Job: take the crank's motion and hand it to the thumb of an artificial hand through a preloaded spring, so that the thumb can give way.

Axis z, zero at your piece's underside, all positions from the pivot:
- It turns on a bronze journal, 6.96 mm in diameter, from z = 0 to 5 mm. The thumb's crank begins at 5.1 mm, except for its pin and a lug that holds the spring's other end. At rest the lug fills x = -12 to -5.8 and y = -5.8 to -2.8 mm, and reaches down to z = -0.6 mm.
- A 3 mm stud, fixed at 21.5 mm and -63°, hangs below and receives the drive.
- A compression spring, 9 mm outside and 5.4 mm inside, lies along y at z = 3.3 mm. It bears on your piece at x = -10, y = -22.8 mm and pushes toward -y with 102 to 255 N.
- A 3 mm pin in the thumb's crank stands at 7.3 mm radius and -94° at rest. Your piece must turn 16° clockwise past it, and be stopped at both ends.
- A post with a 2.5 mm shank, at 8 mm and 165°, takes a light tension spring of up to 21 N.

Volume is 13 a year; mass matters.

The spring's offset push sizes this lever. At the elbow of the spring arm the section is 4.4 mm wide and 3 mm thick. There 255 N at about 7.4 mm, with the direct pull and the spring's height above the arm, adds up to about 285 MPa. That would reach the yield of 6061-T6, so the lever is milled from 7075-T6 and anodised. The spring pulls the elbow's inner corner open. If that corner were sharp, the stress there would peak well above 285 MPa, and repeated pinches could start a crack, so it has a radius of 0.7 mm. With the coil centred on its tongue, the radius ends 0.1 mm short of it, so there is no room for a much larger one. The tongue leaves the coil about 0.7 mm of play to each side, so centre the coil as it is fitted, or its end can ride on the radius. In-plane bending and pull make up 215 of the 285 MPa, and at this radius they still rise about 1.7 times: with the other 70 MPa that is roughly 435 MPa, where 7075-T6 yields at about 500 MPa. So the corner will not bend open, but it can still crack in time: as the spring goes from 102 to 255 N, the stress there swings from about 175 to 435 MPa, which is 130 to each side of its mean, and at that mean 7075-T6 bears only about 75 for good. The corner remains the most stressed place on the lever, and the first to look at for cracks.

The hub is 10 mm across and 5 mm high, with a 7 mm bore that runs on the journal. Beside it a short slot, 3.2 mm wide, takes the crank's pin. Its ends stop the lever at rest and after 16°, so no separate stops are needed.

One 3 mm thick arm holds the drive stud. The other bends round to a 3 mm wall for the spring, whose tongue reaches 1.8 mm into the coil. A short spur is 4 mm thick, which gives the spring post's shank more length to grip.

The part in CadQuery (millimetres):

```python
"""Relief lever. One arm carries the drive stud, the other the spring's seat. The pin of the thumb's crank runs in its slot, whose ends are the stops.
The solid's z = 0 is its underside; TRAIN_Z, RELIEF_Z and BELL_BOTTOM are heights in the hand, where that underside lies at BELL_BOTTOM."""

import math
import cadquery as cq

LAYER = 2
TRAIN_Z = 11.15
DOWEL = 3
POST_BUSH = (7, 10)
BELL_IN = (21.5, -63)
BELL_SPUR = (8, 165)
BELL_ARM = 3
RELIEF_SPRING, RELIEF_SEAT, RELIEF_Z, YIELD = (9, 1.8, 4.5, 18.6, 17), -10 - 5.8j, 15.5, 16  # diameter, wire, coils, free and fitted length; the seat of its other end, from the pivot; its height in the hand; the lever's travel in degrees
RELIEF_HUB = (10, 5)
RELIEF_PIN = (7.3, -94)
RELIEF_PLAY = 0.1
SEAT_WALL = 3
SEAT_HEIGHT = 7.8
SPRING_TONGUE = 3
LEDGE = 4


def xy(p):
    return p.real, p.imag


def turn(degrees):
    return complex(math.cos(math.radians(degrees)), math.sin(math.radians(degrees)))


def bar(z, height, *discs):
    """A lever from z upwards: discs (centre, radius), each joined to the next by its tangents."""
    body = cq.Workplane("XY", origin=(0, 0, z))
    for (a, ra), (b, rb) in zip(discs, discs[1:]):
        along = (b - a) / abs(b - a)
        right, left = [along * turn(s * math.degrees(math.acos((ra - rb) / abs(b - a)))) for s in (-1, 1)]
        body = (
            body.moveTo(*xy(a + ra * right))
            .lineTo(*xy(b + rb * right))
            .threePointArc(xy(b + rb * along), xy(b + rb * left))
            .lineTo(*xy(a + ra * left))
            .threePointArc(xy(a - ra * along), xy(a + ra * right))
            .close()
            .extrude(height)
        )
    return body


def upright(x, y, d, z0, z1):
    return cq.Workplane("XY", origin=(x, y, z0)).circle(d / 2).extrude(z1 - z0)


BELL_BOTTOM = TRAIN_Z + LAYER / 2 + 0.05
LEDGE_HOLE = 2.5


def arm(length, angle):
    return length * turn(angle)


FAR_SEAT = RELIEF_SEAT - RELIEF_SPRING[4] * 1j


def spring_seat(face, back, reach, low, high, zero):
    """A wall for the relief spring, with a tongue that enters its end. It stands behind face, and reaches so far to the outside and inside."""
    middle = face + back * SEAT_WALL / 2
    wall = bar(low - zero, high - low, (middle - reach[0], SEAT_WALL / 2), (middle + reach[1], SEAT_WALL / 2))
    tongue = bar(
        RELIEF_Z - zero - SPRING_TONGUE / 2,
        SPRING_TONGUE,
        (face + back, SPRING_TONGUE / 2),
        (face - 0.3 * back, SPRING_TONGUE / 2),
    )
    return wall.union(tongue)


def corner(body, p, radius):
    """Rounds the upright edge of an arm that lies nearest to p."""
    nearest = cq.selectors.NearestToPointSelector((*xy(p), BELL_ARM / 2))
    return body.edges("|Z").edges(nearest).fillet(radius)


(hub, high), (radius, angle), slot = RELIEF_HUB, RELIEF_PIN, DOWEL / 2 + RELIEF_PLAY
spare, elbow = math.degrees(RELIEF_PLAY / radius), FAR_SEAT + 7.2 - 2.2j
ends = [arm(radius, angle + spare), arm(radius, angle + YIELD - spare)]

arms = bar(
    0,
    BELL_ARM,
    (arm(*BELL_IN), 3),
    (0j, 3.4),
    (ends[0] + 0.6, 3.2),
    (elbow, 2.2),
    (FAR_SEAT - 2 - SEAT_WALL / 2 * 1j, SEAT_WALL / 2),
)
arms = corner(arms, arm(2 * radius, angle + YIELD), 2)
arms = corner(arms, elbow - 2.2 + 2.2j, 0.7)  # the elbow's inner corner, which the spring pulls open; the coil is 0.1 mm away

part = (
    arms.union(bar(0, LEDGE, (0j, 3.4), (arm(*BELL_SPUR), 2.6)))
    .union(upright(0, 0, hub, 0, high))
    .union(bar(0, high, (0j, 3.4), *((p, slot + 1.4) for p in ends), (0j, 3.4)))
    .union(spring_seat(FAR_SEAT, -1j, (2.6, 2), BELL_BOTTOM, RELIEF_Z + SEAT_HEIGHT / 2, BELL_BOTTOM))
    .cut(bar(0, high, *((p, slot) for p in ends)))
)
for p, d in ((0j, POST_BUSH[0]), (arm(*BELL_IN), DOWEL), (arm(*BELL_SPUR), LEDGE_HOLE)):
    part = part.cut(upright(*xy(p), d, 0, high))

result = part
```
